- Driving wheel of a 72 g desk robot, visible from outside.
- x is in mm outward from the robot's middle; the wheel's axis is the datum for radii.
- Axle: steel, 2 mm, knurled, ending at x = 22.05. The wheel is pushed on with a hand press and must stop at the right depth.
- Drive: a gear's 5 mm journal ends at x = 16.5 with six radial dogs, 0.3 high, 0.2 wide at the top, flanks at 45°. They push outward with 3.2 N and transmit up to 15 mN m.
- Tyre: soft rubber ring from x = 17.6 to 20.9, bore radius 10.5, with an inner foot 1.8 wide of bore radius 9.35. It must stay on without glue.
- Inboard, a fixed gear cover reaches x = 16.4 round the journal, and x = 16.75 at a pin boss that lies over 6 mm from the axis. Outboard, the body's cover begins at x = 24.4.
- 400,000 a year, indoors.

The gear cover reaches almost to the wheel, so the wheel is a dish, open inboard, with its hub standing in the middle. The hub is 5 mm across and starts at x = 16.5. Six grooves in its end take the dogs with 0.03 mm of play.

The axle's bore is 1.98 mm and blind. Its floor at x = 22.05 stops the press stroke, so no gauge is needed. The domed cap over it ends at x = 23.4, 1 mm inside the body's cover.

The tyre's foot lies in a groove 1.8 mm wide and 0.9 mm deep. The groove's floor has a radius of 9.6 mm, so the foot is stretched by 0.25 mm all round and grips by its own tension. Under the groove 1.03 to 1.1 mm of wall remains, least at its inboard edge.

ABS gives a clean coloured face and holds the knurl. The groove can't be drawn along the axis, so two slides form it; everything else comes out along the axle.

The model, in CadQuery:

```python
"""Wheel. Its axis lies along z, which is the brief's x, measured from the robot's middle."""

import cadquery as cq

tyre_x = 17.6
tyre_width = 3.3
rim_r = 10.5
groove_r = 9.6
hub_dome, cap_r, cap_x, cap_step = 23.4, 7, 22.2, 0.3
axle_d, axle_x, axle_length = 2, 0.05, 22  # the half axles butt in the middle, so that each backs the other when the wheels are pressed on
dog_count = 6
dog_height = 0.3
dog_top = 0.2
knurl_bite = 0.01  # on the plain wire's radius; the knurls stand 0.04 further out and aren't drawn
journal_d, journal_end = 5, 16.5


def bore(mouth, floor, d, chamfer):
    """A plain bore with a lead-in at its mouth."""
    return (
        cq.Workplane("XZ")
        .polyline([(0, mouth), (d / 2 + chamfer, mouth), (d / 2, mouth + chamfer), (d / 2, floor), (0, floor)])
        .close()
        .revolve(360, (0, 0), (0, 1))
    )


def clutch_dogs(z, reach, play=0.0):
    """Radial ribs on the output gear's journal, and their grooves in the wheel's hub. They ride out at about 15 mN m."""
    top, foot = dog_top / 2 + play, dog_top / 2 + play + dog_height + 0.1
    start = axle_d / 2 - 0.02
    dog = (
        cq.Workplane("YZ", origin=(start, 0, 0))
        .polyline([(-foot, z - 0.1), (foot, z - 0.1), (top, z + dog_height + play), (-top, z + dog_height + play)])
        .close()
        .extrude(reach - start)
    )
    return [dog.rotate((0, 0, 0), (0, 0, 1), 360 * k / dog_count) for k in range(dog_count)]


outer, hollow_r = tyre_x + tyre_width, groove_r - 1.1
dome_drop = hub_dome - cap_x - cap_step
dome_r = (cap_r**2 + dome_drop**2) / (2 * dome_drop)  # level at the axis

wheel = (
    cq.Workplane("XZ")
    .moveTo(cap_r, cap_x + cap_step)
    .lineTo(cap_r + 0.15, cap_x)
    .radiusArc((rim_r, outer + 0.2), 12)
    .polyline(
        [
            (rim_r, outer - 0.6),
            (groove_r, outer - 0.65),
            (groove_r, tyre_x + 0.85),
            (rim_r, tyre_x + 0.8),
            (rim_r, tyre_x - 0.1),
            (hollow_r + 0.1, tyre_x - 0.1),
            (hollow_r, outer - 0.5),
            (cap_r - 0.6, cap_x - 1),
            (journal_d / 2 + 0.1, hub_dome - 1.4),
            (journal_d / 2, journal_end),
            (0, journal_end),
            (0, hub_dome),
        ],
        includeCurrent=True,
    )
    .radiusArc((cap_r, cap_x + cap_step), dome_r)
    .close()
    .revolve(360, (0, 0), (0, 1))
)
wheel = wheel.cut(bore(journal_end, axle_x + axle_length, axle_d - 2 * knurl_bite, 0.4))  # pressed home on the bore's floor
for dog in clutch_dogs(journal_end, journal_d, 0.03):
    wheel = wheel.cut(dog)

result = wheel
```
